- Sits between a small sensor board and the floor of a robot that follows tape. It must stop light from passing sideways from emitters to receivers.
- Datum: centre of the board, x to the side, y to the rear. The board is 46 × 18 mm with 2 mm corner radii.
- Hanging from the board: receivers, 4 mm across the flange, at (±10, −3.5); emitters, 6 mm, at (±10, 3.5). They look down through matching holes in the floor.
- Five soldered pins stick out 1.8 mm below the board, 2.5 mm apart along x, centred on the datum, each 0.64 mm square.
- M3 screws at (±18.5, 0) go through board, hood and floor.
- The board must lie flat and firm.
- 500 a year, for indoor use.

Two jobs fit in one layer: a light screen and a spacer that keeps the soldered pins off the floor. A 3 mm plywood sheet is thicker than the 1.8 mm of pin, and it is opaque.

Every lamp gets its own bore, 4.2 mm for receivers and 6.2 mm for emitters. Between a pair, 7 − 2.1 − 3.1 = 1.8 mm of wood remains as the screen.

The pins need a window, and it comes close to the emitters. A square-ended one of 13 × 4 mm would leave only 0.7 mm of wood beside their bores, which chars and breaks easily. With round ends the web is 1.4 mm, and the outer pins still clear.

The outline copies the board, 46 × 18 mm, so the board is supported to its edge. Two 3.2 mm holes take the common screws. A laser cuts it in one pass.

The part in build123d (millimetres):

```python
"""Line hood."""

from build123d import *

SHEET = 3
M3_HOLE = 3.2
BOARD_R = 2
LINE_BOARD = (46, 18)
LINE_HOLE_PITCH = 37
OPTIC_PITCH = (20, 7)  # from pair to pair, from receiver to emitter
OPTIC_HOLES = (4.2, 6.2)  # over the flanges of the 3 mm receiver and the 5 mm emitter
HOOD_WINDOW = (13, 4)  # for the socket's pins; its round ends leave a web to the emitters' bores


def row(count, pitch):
    """Places of a centred row."""
    return [(k - (count - 1) / 2) * pitch for k in range(count)]


def optic_bores():
    """One bore for each lamp of the line board, and its two screw holes."""
    with BuildSketch() as bores:
        for y, diameter in zip(row(2, OPTIC_PITCH[1]), OPTIC_HOLES):
            with Locations([(x, y) for x in row(2, OPTIC_PITCH[0])]):
                Circle(diameter / 2)
        with GridLocations(LINE_HOLE_PITCH, 0, 2, 1):
            Circle(M3_HOLE / 2)
    return bores.sketch


with BuildPart() as hood:
    with BuildSketch():
        RectangleRounded(*LINE_BOARD, BOARD_R)
        add(optic_bores(), mode=Mode.SUBTRACT)
        SlotOverall(*HOOD_WINDOW, mode=Mode.SUBTRACT)
    extrude(amount=SHEET)

result = hood.part
```
